This table of a compressed-air slide, 1,500 a year, runs 80 mm out. With x from the centre line, y from the rear end and z from the underside, it rolls on 6 mm balls at x ±27.1, z 5.2, between rail faces at x ±28.2, in a body opening 61.2 wide above z 9.5; a yoke takes the front end, y 183, by four M5 at x ±8 and ±19, z 5, and from below by two M6 at x/y -18.5/159 and 2.5/159 and a 4 mm dowel at -8/146, and a stop block hangs from two M5 at -18.7/15 and 3.3/15 with a 6 mm dowel between. At the rear end two plates, 1.5 mm thick and 8.3 mm high, reach out to x ±27.9 to stop the ball cages, each on an M3 button-head screw at x ±20.4, z 5.2. Tools use M6 with 9 mm centring sleeves at y 27, 51, 147 and 171, base screws pass down at y 75, 99 and 123, and 2,500 N presses at y 147 when the foremost ball is at y 89.

The balls run directly in the table's flanks, so it is bearing steel 100Cr6: milled soft, induction-hardened along both flanks only, then ground. The middle stays soft enough for threads.

It is 12 mm thick and 52 mm wide between the raceways. The weakest section is at the 12 mm hole at y 75: at most 2,500 × 72 / (40 × 12² / 6) = 188 MPa, and less in fact, because the balls ahead of it carry part. Over the 58 mm overhang it sags about 0.1 mm; aluminium would sag 0.3 mm.

Each raceway is a gothic arch of 3.2 mm radius touching the ball at 45°, so it carries load up, down and sideways. A relief at its bottom gives the grinding wheel room, and a cone at the front end leads the balls in.

A brim 2.2 mm thick widens the top to 60.5 mm. It roofs the balls and leaves 0.35 mm each side in the body's opening. Pockets at the rear corners hold small plates that stop the ball cages.

CAD program (FreeCAD, mm):

```python
"""Table. Its origin lies on the centre line, at the rear end of the underside.

Where no comment says otherwise, the places of balls, rails, screws and dowels among the constants count from the whole slide: x from the body's left face,
y from the rear face of the cover behind the body, z from the base. Less MID, TABLE_Y and UNDERSIDE they are the table's own.
"""

import math
import FreeCAD as App
import Part
from FreeCAD import Vector

# Threads: diameter, pitch, drill
M3 = (3, 0.5, 2.5)
M5 = (5, 0.8, 4.2)
M6 = (6, 1, 5)
RUN_OUT = 2  # pitches of drilled hole under a blind thread
POINT = 140  # of the drills
LEAD_IN = 0.3  # chamfer on holes and edges
END_GAP = 2  # left between hard faces when a buffer touches; the rated blow squeezes the buffer by 1.3, its cushion
HEIGHT = 60
SHOULDERS = 84.4  # width of the upper part
MID = SHOULDERS / 2  # the table's centre line
COVER_L = 48
HOUSING_L = 183
TABLE_Y = COVER_L + END_GAP
TABLE_W, TABLE_T, TABLE_L = 60.5, 12, HOUSING_L
WAIST, BRIM_T, BRIM_ROOT_R = 52, 2.2, 0.5  # the table's width between its raceways, and the brim that roofs them
UNDERSIDE = HEIGHT - TABLE_T
BALL_Z = 53.2
BALL_D = 6
RACE_GAP = 2.2  # between table and rail
RACE_R, CONTACT = 3.2, 45  # gothic arch: the radius of both flanks, and the angle at which a ball touches them
RACE_RELIEF = (2, 2.3)  # width and depth of the round run-out for the grinding wheel
RACE_MOUTH, RACE_LEAD = 7.2, 30  # cone that leads the balls in at the front ends
BALL_X = (WAIST + RACE_GAP) / 2  # from the centre line
RAIL_TOP = 57.2
RAIL_ROOM = 0.3  # over both rails, and behind the gib rail
ROOF = RAIL_TOP + RAIL_ROOM  # underside of the housing's lips
RAIL_HOLE_X = 5.6  # threads in a rail, from its face
CAGE_STOP_THREAD = 5.3
CAGE_STOP_ROOM = 3.5  # along y, for a stop and its screw's head
TABLE_STOP_X = WAIST / 2 - RAIL_HOLE_X  # screws of the table's stops, from the centre line
STOP_POCKET_X, STOP_POCKET_R = 14, 3  # their pockets begin so far from the centre line
GRID = 24
ROW = [77 + GRID * i for i in range(7)]
ROW_PLAIN, ROW_TAPPED = ROW[2:5], ROW[:2] + ROW[5:]
CENTRING_D, CENTRING_DEPTH = 9, 2.6
ACCESS_D = 12  # lets a mounting screw down through the table
ROW_BEVELS = (1, 0.8)  # on the table's tapped and plain holes
BLOCK_FIX_Y, BLOCK_SCREW_X, BLOCK_DOWEL_X = 65, (23.5, 45.5), 34.5
BLOCK_THREAD = 7.2
BLOCK_DOWEL_D = 6
DOWEL_D = 4
DOWEL_IN = 7
DOWEL_SPARE, DOWEL_TIGHT = 1, 0.02  # reamed depth under a dowel; the hole that it is pressed into is so much smaller
YOKE_FIX_Z = 53
YOKE_SCREW_X = [MID + dx for dx in (-19, -8, 8, 19)]
YOKE_THREAD = 12
SHELF_X = 34.2
TABLE_BEVEL = 1.2
SHELF_SCREWS = [(SHELF_X + dx, (ROW[-1] + ROW[-2]) / 2) for dx in (-10.5, 10.5)]
SHELF_THREAD = 7.5
SHELF_DOWEL_Y = 196  # the dowel runs into an open slot and places the yoke sideways


def polar(centre, radius, angle):
    return centre[0] + radius * math.cos(math.radians(angle)), centre[1] + radius * math.sin(math.radians(angle))


def rear(at, y=0):
    """A place at (x, z) whose own z points to the rear."""
    return App.Placement(Vector(at[0], y, at[1]), App.Rotation(Vector(1, 0, 0), 90))


def front(at, y=0):
    return App.Placement(Vector(at[0], y, at[1]), App.Rotation(Vector(1, 0, 0), -90))


def above(x, y, z):
    return App.Placement(Vector(x, y, z), App.Rotation())


def below(x, y, z):
    return App.Placement(Vector(x, y, z), App.Rotation(Vector(1, 0, 0), 180))


def bore(place, *steps, mouth=LEAD_IN, point=None):
    """A hole down -z in steps of (diameter, depth), with a chamfered mouth; it ends flat or in the drill's point."""
    outline, z = [(0, 0), (steps[0][0] / 2 + mouth, 0)], -mouth
    for d, depth in steps:
        outline += [(d / 2, z), (d / 2, -depth)]
        z = -depth
    outline.append((0, z - (steps[-1][0] / 2 / math.tan(math.radians(point / 2)) if point else 0)))
    outline.append(outline[0])
    profile = Part.Face(Part.makePolygon([Vector(x, 0, z) for x, z in outline]))
    tool = profile.revolve(Vector(0, 0, 0), Vector(0, 0, 1), 360)
    tool.Placement = place
    return tool


def tapped(place, thread, depth):
    """A blind thread, with the drilled hole under it."""
    d, pitch, drill = thread
    return bore(place, (d, depth), (drill, depth + RUN_OUT * pitch), point=POINT)


def reamed(place, d, depth):
    """A blind reamed hole, with the drilled hole under it."""
    return bore(place, (d, depth), (pilot(d), depth + 1), point=POINT)


def funnel(start, wide, narrow, angle):
    """A cone toward the rear that narrows from one diameter to another, at this angle to its axis."""
    depth = (wide - narrow) / 2 / math.tan(math.radians(angle))
    return Part.makeCone(wide / 2, narrow / 2, depth, start, Vector(0, -1, 0))


def pilot(d):
    """The drill before a reamer."""
    return round(d - 0.2, 1)


def arch_centre(flank):
    """Of a raceway's upper (1) or lower (-1) flank, from the ball line on its face."""
    return polar((-RACE_GAP / 2, 0), BALL_D / 2 - RACE_R, flank * CONTACT)


def raceway(side):
    """A gothic arch with its run-out, cut into the left (-1) or right (1) face of the waist."""

    def rod(radius, depth, z):
        start = Vector(side * (WAIST / 2 - depth), 0, race_z + z)
        return Part.makeCylinder(radius, TABLE_L, start, Vector(0, 1, 0))

    width, depth = RACE_RELIEF
    arch = rod(RACE_R, *arch_centre(1)).common(rod(RACE_R, *arch_centre(-1)))
    return arch.fuse(rod(width / 2, depth - width / 2, 0))


race_z = BALL_Z - UNDERSIDE
brim_z = TABLE_T - BRIM_T
half = [
    (WAIST / 2 - LEAD_IN, 0),
    (WAIST / 2, LEAD_IN),
    (WAIST / 2, brim_z),
    (TABLE_W / 2, brim_z),
    (TABLE_W / 2, TABLE_T - LEAD_IN),
    (TABLE_W / 2 - LEAD_IN, TABLE_T),
]
outline = half + [(-x, z) for x, z in reversed(half)]
section = Part.Face(Part.makePolygon([Vector(x, 0, z) for x, z in outline + outline[:1]]))
table = section.extrude(Vector(0, TABLE_L, 0))
brim_roots = [
    e for e in table.Edges
    if abs(abs(e.CenterOfMass.x) - WAIST / 2) < 0.01 and abs(e.CenterOfMass.z - brim_z) < 0.01
]
table = table.makeFillet(BRIM_ROOT_R, brim_roots)

for side in (-1, 1):
    table = table.cut(raceway(side))
    table = table.cut(funnel(Vector(side * BALL_X, TABLE_L, race_z), RACE_MOUTH, BALL_D, RACE_LEAD))

bevel = Part.Face(Part.makePolygon([
    Vector(-WAIST, TABLE_L - TABLE_BEVEL, 0),
    Vector(-WAIST, TABLE_L, 0),
    Vector(-WAIST, TABLE_L, TABLE_BEVEL),
    Vector(-WAIST, TABLE_L - TABLE_BEVEL, 0),
]))
table = table.cut(bevel.extrude(Vector(2 * WAIST, 0, 0)))

# The row of holes
holes = [
    bore(above(0, y - TABLE_Y, TABLE_T), (CENTRING_D, CENTRING_DEPTH), (M6[0], TABLE_T), mouth=ROW_BEVELS[0])
    for y in ROW_TAPPED
]
holes += [bore(above(0, y - TABLE_Y, TABLE_T), (ACCESS_D, TABLE_T), mouth=ROW_BEVELS[1]) for y in ROW_PLAIN]

# Stop block and yoke
holes += [tapped(below(x - MID, BLOCK_FIX_Y - TABLE_Y, 0), M5, BLOCK_THREAD) for x in BLOCK_SCREW_X]
holes.append(reamed(
    below(BLOCK_DOWEL_X - MID, BLOCK_FIX_Y - TABLE_Y, 0), BLOCK_DOWEL_D - DOWEL_TIGHT, DOWEL_IN + DOWEL_SPARE
))
holes += [tapped(front((x - MID, YOKE_FIX_Z - UNDERSIDE), TABLE_L), M5, YOKE_THREAD) for x in YOKE_SCREW_X]
holes += [tapped(below(x - MID, y - TABLE_Y, 0), M6, SHELF_THREAD) for x, y in SHELF_SCREWS]
holes.append(reamed(
    below(SHELF_X - MID, SHELF_DOWEL_Y - TABLE_Y, 0), DOWEL_D - DOWEL_TIGHT, DOWEL_IN + DOWEL_SPARE
))
for hole in holes:
    table = table.cut(hole)

# Pockets and threads for the cage stops
for side, x in ((-1, -STOP_POCKET_X - WAIST), (1, STOP_POCKET_X)):
    pocket = Part.makeBox(WAIST, 2 * CAGE_STOP_ROOM, ROOF - UNDERSIDE, Vector(x, -CAGE_STOP_ROOM, 0))
    uprights = [e for e in pocket.Edges if e.BoundBox.ZLength > 1]
    table = table.cut(pocket.makeFillet(STOP_POCKET_R, uprights))
    table = table.cut(tapped(rear((side * TABLE_STOP_X, race_z), CAGE_STOP_ROOM), M3, CAGE_STOP_THREAD))

result = table.removeSplitter()
Part.show(result)
```
